A linear slider lies lengthwise on a deck bar of an outdoor robot and must be held a little above it. Two supports are needed for each robot, ten a year.

- The bar is 20 mm wide, with a 6 mm slot on top for M5 slot nuts.
- The slider's body is a channel 60 mm wide with a flat floor. At each support the floor has two 5.5 mm holes, 50 mm apart along the bar, and the screws go down through them.
- The slider's end block reaches 3 mm below that floor, over the bar, and must clear it by at least 2 mm.
- The load is 150 N down on each support in bumps.
- The other end of the table is packed to match, so the height is free, but both supports must be equal.

Equal height matters more than strength here, so both supports are cut from the same 6 mm 6061-T6 plate, whose thickness sets the height without machining. The end block then clears the bar by 3 mm.

The plate is 70 x 40 mm with 3 mm corners. That leaves 10 mm beyond each hole's centre, and it carries the channel's floor over twice the bar's width while staying inside the channel's 60 mm. The 150 N is trifling on such an area.

Two 5.5 mm holes, 50 mm apart, let the channel's own screws pass through into the slot nuts, so the support needs no fastening of its own. Laser cutting makes it complete, holes included; it is then tumbled and anodised.

CAD program (FreeCAD, mm):

```python
"""Slider foot."""

import FreeCAD as App
import Part
from FreeCAD import Vector

SIDES = (-1, 1)  # both ways from the middle
CLEAR = {3: 3.4, 4: 4.5, 5: 5.5, 6: 6.6}
BAR = 20
PLATE_T = 6
CHANNEL_W = 60
FOOT_HOLES = 50

length = FOOT_HOLES + BAR
width = CHANNEL_W - BAR

foot = Part.makeBox(length, width, PLATE_T, Vector(-length / 2, -width / 2, 0))
corners = [e for e in foot.Edges if e.BoundBox.ZLength > PLATE_T / 2]
foot = foot.makeFillet(3, corners)

holes = [Part.makeCylinder(CLEAR[5] / 2, PLATE_T, Vector(i * FOOT_HOLES / 2, 0, 0)) for i in SIDES]
foot = foot.cut(holes)

result = foot
Part.show(result)
```
